- Joins the end of a crawler's cross tube to a drive module that tilts ±8° to follow a curved wall. It must also stop the tilt there.
- Datum: the tube's end, on its axis; distances run outward.
- Tube: 40 mm outside, ground, with a 12 mm cross hole 15 mm inside its end, square to the wall.
- Tilt pin: 18 mm, parallel to the wall and square to the tube, at 29 mm. It must not turn in this part; a dimple 8.2 mm wide and 2.5 deep, where it crosses the tube's axis, faces the wall.
- The module's fork straddles the pin: inner faces 22 mm apart, ears of 16 mm radius. Behind them is a flat flange, 55 mm across, at 46 mm.
- Loads: 350 N m about the wall's normal in a skidding turn; 400 N m about the tube at peak drive.
- Wet and gritty. It should be replaceable without scrapping the tube.
- 120 a year.

Peak drive decides the material. Its 400 N m about the tube twist the pin in its hole, and the pressure at the hole's rim is about 6 × 400,000 / (18 × 21.3²) = 294 MPa; I estimate 445 in the metal around it. The skidding turn twists the pin the other way across, with 260 and 390. Both at once, √(350² + 400²) = 530 N m, would bring the metal to about 590. Stainless 420, tempered to 32 HRC, yields near 780 and stands the wet.

The body is turned to 50 mm. Its socket, 30 mm deep and ground to 39.96, is pressed on the tube, and a 12 mm pin goes through both. At 400 N m that pin sees 10 kN a side, 88 MPa, and it can be driven out for renewal.

Beyond the socket the body is milled to a tongue 21.8 mm thick, which leaves 0.1 mm a side in the fork. The tongue starts 3 mm short of the ears. Its end has two faces sloped 8°, each 17 mm from the pin, so one lies flat on the flange at each end of the tilt. Level, the end clears the flange by 0.5 mm. An M8 set screw enters from the wall side and stands in the pin's dimple.

The model, in CadQuery:

```python
"""Fork sleeve. Z runs outward from its inner end, so the tube's end, the brief's datum, is at z = 30; X points to the wall."""

from math import cos, radians, tan
import cadquery as cq

LEAD = 0.5  # lead-in chamfer
RAMP = 1
MODULE_X = 360
CASE_W = 88
SIDE_T = 6
SIDE_X = CASE_W / 2 + SIDE_T
TRUNNION_FLANGE_T = 6
PIVOT_X = 73
TILT = 8
EAR_R = 16
EAR_IN = 12
BUSH_FLANGE_T = 1
FORK_PLAY = 0.1
TONGUE_W = 2 * (EAR_IN - BUSH_FLANGE_T - FORK_PLAY)
PIN_D = 18
PIN_LOCK = 8
CROSS_D = 40
SLEEVE_D = 50
SLEEVE_X = 228
SLEEVE_SOCKET = 30
SLEEVE_TIGHT, CROSS_PIN_D = 0.04, 12
SLEEVE_PIN = MODULE_X - PIVOT_X - SLEEVE_X
FORK_REACH = PIVOT_X - SIDE_X - TRUNNION_FLANGE_T
SLEEVE_L = SLEEVE_PIN + FORK_REACH - 0.5
TONGUE_ROOT = SLEEVE_PIN - EAR_R - 3

socket, r = (CROSS_D - SLEEVE_TIGHT) / 2, SLEEVE_D / 2
fork_outline = [
    (0, SLEEVE_SOCKET),
    (socket, SLEEVE_SOCKET),
    (socket, RAMP),
    (socket + RAMP, 0),
    (r - 1, 0),
    (r, 1),
    (r, SLEEVE_L),
    (0, SLEEVE_L),
]
sleeve = cq.Workplane("XZ").polyline(fork_outline).close().revolve(360, (0, 0), (0, 1))

# flats on both sides of the tongue
cheeks = (
    cq.Workplane("XY", origin=(0, 0, TONGUE_ROOT))
    .pushPoints([(0, s * (TONGUE_W + SLEEVE_D) / 2) for s in (-1, 1)])
    .rect(2 * SLEEVE_D, SLEEVE_D)
    .extrude(SLEEVE_L - TONGUE_ROOT)
)

# the tongue's end slopes away to both sides by the tilt
apex = SLEEVE_PIN + FORK_REACH / cos(radians(TILT))
eaves = apex - SLEEVE_D * tan(radians(TILT))
gable = (
    cq.Workplane("XZ")
    .polyline([(-SLEEVE_D, 0), (SLEEVE_D, 0), (SLEEVE_D, eaves), (0, apex), (-SLEEVE_D, eaves)])
    .close()
    .extrude(SLEEVE_D, both=True)
)
sleeve = sleeve.cut(cheeks).intersect(gable)

# pivot pin with its lead-in, pin lock, cross pin
sleeve = (
    sleeve
    .copyWorkplane(cq.Workplane("ZX", origin=(0, TONGUE_W / 2, SLEEVE_PIN)))
    .cskHole(PIN_D, PIN_D + 2 * LEAD, 90)
    .copyWorkplane(cq.Workplane("YZ", origin=(SLEEVE_D / 2, 0, SLEEVE_PIN)))
    .hole(PIN_LOCK, SLEEVE_D / 2)
    .copyWorkplane(cq.Workplane("YZ", origin=(SLEEVE_D / 2, 0, SLEEVE_SOCKET / 2)))
    .hole(CROSS_PIN_D)
)

result = sleeve
```
